This lid closes the top of a sealed robot that gets thrown. Datum: centre of the body's flat rim; x across, y rearward, z up.
- Seat: x ±66, y ±72.15. Decks 3 mm high adjoin both ends.
- A 2 mm cord in a 1.55 mm groove follows x ±53.5, y ±63.5, corner radius 9.
- Tapped M3 holes: y ±68 at x 0, ±31, ±62; x ±62 at y ±14, ±41.
- Leads reach z 3.1 within x ±50, y ±40, and at (32, 55).
- Charging socket at (-24, 52): M10 x 0.75, flange 14 x 3 over a 10 x 1 O-ring, 12 mm nut.
- The socket's rubber cap is 16.6 across. Its 17.9 bead sits 0.6 to 0.9 above the flange's seat. Its 5 mm tab reaches 12 toward -x, and an M2.5 screw holds its tether 15.5 toward +x.
- 1 m of water.
- 300 a year.

The lid has to press a cord evenly and stay light, and 300 a year does not pay for a casting tool, so I mill it from 7075-T6. It measures 132 x 144 mm. The ends are 3 mm thick, flush with the decks, and 30° ramps rise to a 5 mm middle.

From below I hollow it 3.5 mm deep inside the cord, which clears the leads, and in pockets outside it. The band over the cord stays flat. The skin left is 1.5 mm, and 1.1 mm under the 0.4 mm grooves that cross the deck. Under 1 m of water it sees about 0.38 x 0.01 x 100² / 1.1² = 31 MPa there.

Round the socket the metal stays solid. A 17 mm recess, 2 mm deep, seats the flange, and an 18.2 mm undercut at its floor catches the cap's bead. A channel longer and wider than the tab leaves room for a fingernail. The tether's thread is blind, so it cannot leak. Eighteen countersunk holes keep the screw heads flush with the surface.

The model, in CadQuery:

```python
"""Lid."""

import math
import cadquery as cq

BODY_X = 66
ROOM_X, HATCH_Y, ROOM_R = 50, 61, 6.2
LID_Y = 72
LID_T = 3
DECK_T = 5
DECK_Y = 64.5
DECK_SKIN = 1.5
RAMP_ANGLE = 30
GRID_XS, GRID_YS, GRID_START, GRID_X, GRID_W, GRID_DEPTH = (-36.6, -12.2, 12.2, 36.6), (-35, -8.5, 18, 44.5), -58, 53.5, 1, 0.4
LID_END_SCREWS = [(31 * k, y) for y in (-68, 68) for k in range(-2, 3)]
LID_SIDE_SCREWS = [(x, y) for x in (-62, 62) for y in (-41, -14, 14, 41)]
RIM_X = (56.4, 64.4)
RIM_ROWS = ((-64.8, -55), (-37.8, -17.2), (-10.8, 10.8), (17.2, 37.8), (44.2, 64.8))
LID_ROWS = ((-60, -44.2), *RIM_ROWS[1:-1], (44.2, 60))  # pockets in the lid's sides, outside the cord
CELL_R = 3.1
CHARGE_RING_SEAT = (12.4, 0.8)
CHARGE_AT = (-24, 52)
CHARGE_SEAT_D = 17
CHARGE_SEAT_DEPTH = 2
CHARGE_HOLE = 10.2
CHARGE_UNDERCUT = (18.2, 1)
TAB_ROOM = (14.5, 6.2)
TETHER_L = 15.5
PITCH = {2: 0.4, 2.5: 0.45, 3: 0.5, 4: 0.7}
TETHER_TAP_DEPTH = 3.2
CLEAR = {2: 2.2, 2.5: 2.9, 3: 3.4, 4: 4.3}
SUNK_HEAD = {2.5: 5.6, 3: 6.7}
SIDES = (1, -1)


def drill_depth(d, depth):
    return round(depth + 1.5 * PITCH[d] + 0.05, 1)


def cell(x0, x1, y0, y1, height, radius=CELL_R):
    return (
        cq.Workplane("XY")
        .center((x0 + x1) / 2, (y0 + y1) / 2)
        .rect(abs(x1 - x0), abs(y1 - y0))
        .extrude(height)
        .edges("|Z")
        .fillet(radius)
    )


def lid_hollow(height):
    """The hollow under the deck, round the pad of the charging socket."""
    x, y, edge = *CHARGE_AT, HATCH_Y - 2
    left, front = x + TETHER_L + 4, y - CHARGE_UNDERCUT[0] / 2 - 1.5
    points = [(-ROOM_X, -edge), (ROOM_X, -edge), (ROOM_X, edge), (left, edge), (left, front), (-ROOM_X, front)]
    return cq.Workplane("XY").polyline(points).close().extrude(height).edges("|Z").fillet(ROOM_R)


def tab_room():
    """The channel of the charge cap's tab."""
    length = TAB_ROOM[0] - TAB_ROOM[1] / 2
    return (
        cq.Workplane("XY", origin=(*CHARGE_AT, DECK_T - CHARGE_SEAT_DEPTH))
        .center(-length / 2, 0)
        .slot2D(length + TAB_ROOM[1], TAB_ROOM[1])
        .extrude(CHARGE_SEAT_DEPTH)
    )


ramp = (DECK_T - LID_T) / math.tan(math.radians(RAMP_ANGLE))
half = [(LID_Y, 0), (LID_Y, LID_T), (DECK_Y, LID_T), (DECK_Y - ramp, DECK_T)]
lid = (
    cq.Workplane("YZ")
    .polyline(half + [(-y, z) for y, z in half[::-1]])
    .close()
    .extrude(BODY_X, both=True)
)

lid = lid.cut(lid_hollow(DECK_T - DECK_SKIN))
for side in SIDES:
    for row in LID_ROWS:
        lid = lid.cut(cell(side * RIM_X[0], side * RIM_X[1], *row, DECK_T - DECK_SKIN))

# grid grooves; the long ones run out into the last cross groove
deck = cq.Workplane("XY", origin=(0, 0, DECK_T))
lid = (
    lid.copyWorkplane(deck)
    .pushPoints([(0, y) for y in GRID_YS])
    .slot2D(2 * GRID_X + GRID_W, GRID_W)
    .cutBlind(-GRID_DEPTH)
)
for x in GRID_XS:
    groove = (
        cq.Workplane("XY", origin=(x, 0, DECK_T))
        .moveTo(-GRID_W / 2, GRID_YS[-1])
        .lineTo(-GRID_W / 2, GRID_START)
        .threePointArc((0, GRID_START - GRID_W / 2), (GRID_W / 2, GRID_START))
        .lineTo(GRID_W / 2, GRID_YS[-1])
        .close()
        .extrude(-GRID_DEPTH)
    )
    lid = lid.cut(groove)

lid = (
    lid.copyWorkplane(cq.Workplane("XY", origin=(0, 0, LID_T)))
    .pushPoints(LID_END_SCREWS)
    .cskHole(CLEAR[3], SUNK_HEAD[3], 90)
)
lid = (
    lid.copyWorkplane(deck)
    .pushPoints(LID_SIDE_SCREWS)
    .cskHole(CLEAR[3], SUNK_HEAD[3], 90)
)

# M8 circular connector, M10 x 0.75 in a 10.2 hole
tether_at = (CHARGE_AT[0] + TETHER_L, CHARGE_AT[1])
lid = (
    lid.copyWorkplane(deck)
    .pushPoints([CHARGE_AT])
    .hole(CHARGE_SEAT_D, CHARGE_SEAT_DEPTH)
    .pushPoints([CHARGE_AT])
    .hole(CHARGE_RING_SEAT[0], CHARGE_SEAT_DEPTH + CHARGE_RING_SEAT[1])
    .pushPoints([CHARGE_AT])
    .hole(CHARGE_HOLE)
    .pushPoints([tether_at])
    .hole(2.5, TETHER_TAP_DEPTH)
    .pushPoints([tether_at])
    .hole(2.5 - PITCH[2.5], drill_depth(2.5, TETHER_TAP_DEPTH))
)
lid = lid.cut(tab_room())
undercut = (
    cq.Workplane("XY", origin=(*CHARGE_AT, DECK_T - CHARGE_SEAT_DEPTH))
    .circle(CHARGE_UNDERCUT[0] / 2)
    .extrude(CHARGE_UNDERCUT[1])
)
lid = lid.cut(undercut)

result = lid
```
